This lid closes a wall box for six network jacks. Datum: centre of the mounting face, y rearward, z up, mm.

Base: 170x110 edge, top z 2.5, notched 40.6x1.8 at both ends (y 14) and rear centre. Outward spring hooks, 8 wide, tips at x ±83.04, y ±40; barb undersides z 15.2, sloping 40°. Front wall 149.5 wide, top z 27.5. Post at (-32.5, 33), top z 32, for a 3.5x15 screw, head 6.9x2.5.

Three jack plates, pitch 49: frame tops z 27.5; flange backs y -50.35, tops z 29. Keep them down and backed under 50 N pushes.

A clear label strip, 94.1x10.1, with a 1 mm tab at each end, springs in on top, over its card.

Installers open any notch side for one 8.9 mm cable or up to six of 6 mm. Height limit 42. Our moulds have no lifters. UL 94V-0, indoors, 50,000 a year.

Without lifters, nothing deep can catch inside the walls. The four catches are therefore beads 0.25 mm deep, which strip off the core. A blade twisted in the 7 mm notch below each one cams the hook off.

The material is rigid PVC for V-0, injection moulded. Walls are 2 mm and lean in 1 degree for release. The top is 2.5 mm, and 3 mm at its raised panel, because the melt enters there and must reach every wall. The gate lies in the label recess, where the label hides its mark.

A 1.2 mm rib ends 0.15 mm above the plates' frames and stands 0.15 mm behind their flanges.

Three tongues fill the base's notches. Each has nested break-outs 19, 26.5 and 38 mm wide; their side scores leave about 0.6, 0.7 and 0.8 mm, so the smaller gives first.

The 3 mm well sinks the screw head. The label recess is 94.5 x 10.5 mm, with a 1.2 mm lip over a slot at each end. Total height is 37 mm.

The part in CadQuery (millimetres):

```python
"""Cover."""

import math

import cadquery as cq

LENGTH, DEPTH, HEIGHT = 170, 110, 37
WALL, EDGE_R, FLOOR = 2, 2.5, 2.5
TAPER, DRAFT = 1, 0.6  # degrees, on walls and on slender features
SLIP = 0.15
GAP = 0.3
PANEL_L, PANEL_W, PANEL_H = 156.5, 96, 0.5
TOP = HEIGHT - PANEL_H
TOP_T = 2.5  # thicker than the walls, to carry the melt out to them
CEILING = TOP - TOP_T
FRONT = -DEPTH / 2
FASCIA_L, FASCIA_TOP, FASCIA_R, FASCIA_T = 149.5, 27.5, 2.5, 2.5  # the base's front wall
OPENING_W, SILL, BEVEL = 41, 5, 0.8  # its three windows
RIB = 1.2
RIB_LEAD = 0.4
PLATE_DEPTH = 9.7
PLATES, PLATE_PITCH = 3, 49
FLANGE_T = 2
FRAME_H = 22.5
PLATE_Y, PLATE_Z = FRONT + FASCIA_T + SLIP, SILL + FRAME_H / 2
GROOVE_BACK = PLATE_Y + FLANGE_T + SLIP
ENTRY_Y, TONGUE_W = 14, 40
ENTRIES = [
    cq.Location((LENGTH / 2, ENTRY_Y, 0), (0, 0, 1), 0),
    cq.Location((-LENGTH / 2, ENTRY_Y, 0), (0, 0, 1), 180),
    cq.Location((0, DEPTH / 2, 0), (0, 0, 1), 90),
]
BREAKOUTS = [(22, 15, 1.3), (29.5, 18, 1.4), (41, 21, 1.5)]  # width, height, thickness: each size is weaker than the next
SCORE_D, SCORE_W = 0.7, 1.5  # V-grooves up their sides, which tear
NICK_D, NICK_RUN = 0.25, 0.5  # shallower ones across their tops, which feed the panels and strip off the core
LATCH_Y, PRY_W, PRY_H = 40, 7, 1.5
LATCHES = [
    cq.Location((side * LENGTH / 2, y, 0), (0, 0, 1), 90 - side * 90)
    for side in (1, -1)
    for y in (-LATCH_Y, LATCH_Y)
]
BEAD_Z, BEAD_W, BEAD_D = 15, 10, 0.25
BEAD_SLOPE = 40  # degrees from the level: a blade twisted in the notch cams the hook off it
BEAD_IN = WALL + BEAD_Z * math.tan(math.radians(TAPER))
LAND = 0.5
LEAD_IN = 25
SCREW_AT = (-32.5, 33)
WELL_D, WELL_FLATS, WELL_DEPTH = 8.6, 8, 3
SEAT_Z = HEIGHT - WELL_DEPTH
POST_TOP = SEAT_Z - WALL
CLEAR_D = 4
RECESS_FROM, RECESS_L, RECESS_W, RECESS_D = -25, 94.5, 10.5, 1.5
LABEL_AT = (RECESS_FROM + RECESS_L / 2, SCREW_AT[1])
RAMP_L, RAMP_D, SLOT_L, LIP_T = 2.7, 0.8, 1.7, 1.2


def lean(z, angle=TAPER):
    """How far a drafted wall has moved in at height z."""
    return z * math.tan(math.radians(angle))


def mirrored(half):
    """A whole outline from its right half."""
    return half + [(-x, y) for x, y in reversed(half)]


def placed(tool, places):
    """Copies of a tool, one at each place."""
    return cq.Workplane().newObject([tool.val().moved(place) for place in places])


def rounded_box(inset, height, radius):
    """The tapered form that base and cover share, outside or inside."""
    return (
        cq.Workplane()
        .rect(LENGTH - 2 * inset, DEPTH - 2 * inset)
        .extrude(height, taper=TAPER)
        .edges("not <Z")
        .fillet(radius)
    )


def fascia(gap=0):
    """The outline of the base's front wall; with a gap it is the cover's cut-out."""
    end, top = FASCIA_L / 2 + gap, FASCIA_TOP + gap
    return (
        cq.Workplane("XZ", origin=(0, FRONT, 0))
        .polyline(mirrored([(end, 0), (end - lean(top), top)]))
        .close()
        .extrude(PLATE_DEPTH, both=True)
        .edges("|Y")
        .edges(">Z")
        .fillet(FASCIA_R + gap)
    )


def window_bevels():
    """The bevel round each window, which runs across base and cover."""
    wall = cq.Plane(
        origin=(0, FRONT + lean(PLATE_Z), PLATE_Z + GAP / 2),
        xDir=(1, 0, 0),
        normal=(0, 1, -lean(1)),
    )
    return (
        cq.Workplane(wall)
        .workplane(offset=-BEVEL)
        .rarray(PLATE_PITCH, 1, PLATES, 1)
        .rect(OPENING_W + 4 * BEVEL, FRAME_H + GAP + 4 * BEVEL)
        .extrude(3 * BEVEL, taper=45)
    )


def cover_outside():
    """The cover before it is hollowed: its show faces."""
    end, low = RECESS_L / 2, -RECESS_D - RAMP_D
    panel = cq.Workplane(origin=(0, 0, TOP)).rect(PANEL_L, PANEL_W).extrude(PANEL_H)
    # screw well
    well_top = cq.Workplane(origin=(*SCREW_AT, HEIGHT))
    well = (
        well_top.circle(WELL_D / 2)
        .extrude(-WELL_DEPTH, taper=TAPER, combine=False)
        .intersect(
            cq.Workplane(origin=(*SCREW_AT, HEIGHT))
            .rect(WELL_FLATS, 2 * WELL_D)
            .extrude(-WELL_DEPTH, taper=TAPER)
        )
    )
    # label recess, which ramps down at each end
    recess = (
        cq.Workplane("XZ", origin=(*LABEL_AT, HEIGHT))
        .polyline(mirrored([(end - SLOT_L - RAMP_L, -RECESS_D), (end - SLOT_L, low), (end, low), (end, 0)]))
        .close()
        .extrude(RECESS_W / 2, both=True)
    )
    return rounded_box(0, TOP, EDGE_R).union(panel).cut(well).cut(recess)


# a pad under the label recess keeps the top at its full thickness round the gate; another lies under the screw well
pad = (
    cq.Workplane(origin=(*LABEL_AT, CEILING))
    .rect(RECESS_L - 2 * SLOT_L, RECESS_W + 2 * WALL)
    .extrude(-RECESS_D)
)
post = (
    cq.Workplane(origin=(*SCREW_AT, CEILING))
    .circle(WELL_D / 2 + RIB)
    .extrude(POST_TOP - CEILING, taper=TAPER)
)
room = rounded_box(WALL, CEILING, WALL / 2).cut(pad).cut(post)

breakout = cq.Workplane()  # thin panels, one inside the other, each scored along the foot of the step round it
for width, height, thickness in BREAKOUTS:
    breakout = breakout.union(
        cq.Workplane(origin=(-thickness - WALL / 2, 0, 0))
        .rect(WALL, width)
        .extrude(height, taper=TAPER)
    )
    for side in (-1, 1):
        breakout = breakout.union(
            cq.Workplane(origin=(SCORE_D - thickness, side * (width / 2 - SCORE_W), 0))
            .polyline([(0, 0), (-SCORE_W, SCORE_W), (-SCORE_W, -SCORE_W)])
            .close()
            .extrude(height, taper=DRAFT)
        )
    breakout = breakout.union(
        cq.Workplane("XZ", origin=(NICK_D - thickness - lean(height), 0, height - SCORE_W / 2))
        .polyline([(0, 0), (-NICK_RUN, SCORE_W / 2), (-NICK_RUN, -SCORE_W / 2)])
        .close()
        .extrude(width / 2 - SCORE_W, both=True)
    )

bead = (
    cq.Workplane("XZ", origin=(-BEAD_IN - BEAD_D, 0, BEAD_Z))
    .polyline([
        (0, 0),
        (0, -LAND),
        (WALL / 2, -LAND - WALL / 2 / math.tan(math.radians(LEAD_IN))),
        (WALL / 2, WALL / 2 * math.tan(math.radians(BEAD_SLOPE))),
    ])
    .close()
    .extrude(BEAD_W / 2, both=True)
)

cover = (
    cover_outside()
    .cut(room)
    .cut(cq.Workplane(origin=(*SCREW_AT, 0)).circle(CLEAR_D / 2).extrude(HEIGHT))
)

# slots that leave a lip over each tab of the label window
slots = (
    cq.Workplane(origin=(*LABEL_AT, HEIGHT - LIP_T))
    .rarray(RECESS_L, 1, 2, 1)
    .rect(2 * SLOT_L, RECESS_W)
    .extrude(-2 * WALL)
)
cover = cover.cut(slots)

# the rim stands on the base, and three break-out tongues reach down through its edge
tongue = cq.Workplane().rect(4 * WALL, TONGUE_W).extrude(FLOOR)
rim = cq.Workplane().rect(LENGTH + WALL, DEPTH + WALL).extrude(FLOOR).cut(placed(tongue, ENTRIES))
cover = cover.cut(rim).cut(placed(breakout, ENTRIES))

# front cut-out, pry notches and beads
notch = cq.Workplane().box(3 * WALL, PRY_W, FLOOR + PRY_H, centered=(True, True, False))
cover = (
    cover.cut(fascia(GAP))
    .cut(window_bevels())
    .cut(placed(notch, LATCHES))
    .union(placed(bead, LATCHES))
)

# rib that holds the plates down and backs their flanges
rib = (
    cq.Workplane(origin=(0, GROOVE_BACK + RIB / 2, CEILING))
    .rect(PLATES * PLATE_PITCH, RIB)
    .extrude(FASCIA_TOP + SLIP - CEILING, taper=DRAFT)
    .faces("<Z")
    .edges("<Y")
    .chamfer(RIB_LEAD)
)

result = cover.union(rib)
```
